This slide holds up the door of an outdoor electrical cabinet, releases it, and takes the padlock.

Measure back from the door's front face and down from the underside of the cabinet's bottom wall, along which the part slides. The door skin is 1.5 mm thick and has a slot 45 mm wide, whose top edge rests on the part at depth zero. The door's foot leaves 4.5 mm below the wall over the first 16 mm, and 3.3 mm while the door is lifted. Two 5 mm shoulder rivets, 27 and 47 mm back on the slot's centreline, guide the part; their length will be made to suit.

Shut, it must reach through the skin. Pushed back, it must clear it. Pulled forward, it must offer an 8 mm shackle a hole in front of the door. The load is 150 N down at the skin. Fingers reach it from below. It lives in rain; 60,000 a year.

Three positions and one load suggest a flat tongue with a long slot over both rivets, the slot's ends being the stops. It is stamped in a progressive die from 3 mm galvanised steel, which passes above the door's foot even with the door lifted.

The tongue is 42 mm wide in the 45 mm slot, and its tip stands 2 mm proud of the door when shut. The slot, 47 × 5.2 mm, allows 6 mm back, where 3.5 would free the door, and 16 mm forward. There the 9 mm padlock hole lies wholly in front of the skin, starting 4.5 mm from it.

The load bends the tongue most at the front rivet, where the slot leaves 36.8 mm: 150 × 26 / 55 mm³ = 71 MPa, about half the steel's yield.

The rear end is folded down to 12 mm below the wall as a finger grip. The tip's corners are rounded 4 mm, so they find the door's slot easily.

The model, in CadQuery:

```python
"""Latch. The origin is the middle of the tip's upper edge: when shut, 2 in front of the door's front face and level with the wall's underside.
y runs back and z up. DOOR_Y, LATCH_Y and LATCH_RIVETS are instead measured from the outside of the cabinet's back, negative toward the door."""

import cadquery as cq

DOOR_Y = -129
LATCH_Y = DOOR_Y - 2  # its tip, when shut: it must go back 3.5 before the door drops
LATCH_W, LATCH_L, LATCH_T, LATCH_TAB, LATCH_IN, LATCH_OUT = 42, 93, 3, 12, 6, 16
LATCH_RIVETS, PADLOCK_D = (-102, -82), 9
SHOULDER_D = 5

front, rear = (y - LATCH_Y for y in LATCH_RIVETS)
back = LATCH_L + LATCH_T / 2
bend = 2 * LATCH_T  # outside bend radius

latch = (
    cq.Workplane("YZ")
    .workplane(offset=-LATCH_W / 2)
    .moveTo(0, 0)
    .lineTo(back - bend, 0)
    .tangentArcPoint((back, -bend), relative=False)
    .lineTo(back, -LATCH_TAB)
    .lineTo(back - LATCH_T, -LATCH_TAB)
    .lineTo(back - LATCH_T, -bend)
    .tangentArcPoint((back - bend, -LATCH_T), relative=False)
    .lineTo(0, -LATCH_T)
    .close()
    .extrude(LATCH_W)
    .edges("|Z")
    .edges("<Y")
    .fillet(4)
)

padlock_hole = cq.Workplane("XY").center(0, PADLOCK_D).circle(PADLOCK_D / 2).extrude(-LATCH_T)
slot = (
    cq.Workplane("XY")
    .center(0, (front - LATCH_IN + rear + LATCH_OUT) / 2)
    .slot2D(rear - front + LATCH_IN + LATCH_OUT + SHOULDER_D, SHOULDER_D + 0.2, 90)
    .extrude(-LATCH_T)
)

result = latch.cut(padlock_hole).cut(slot)
```
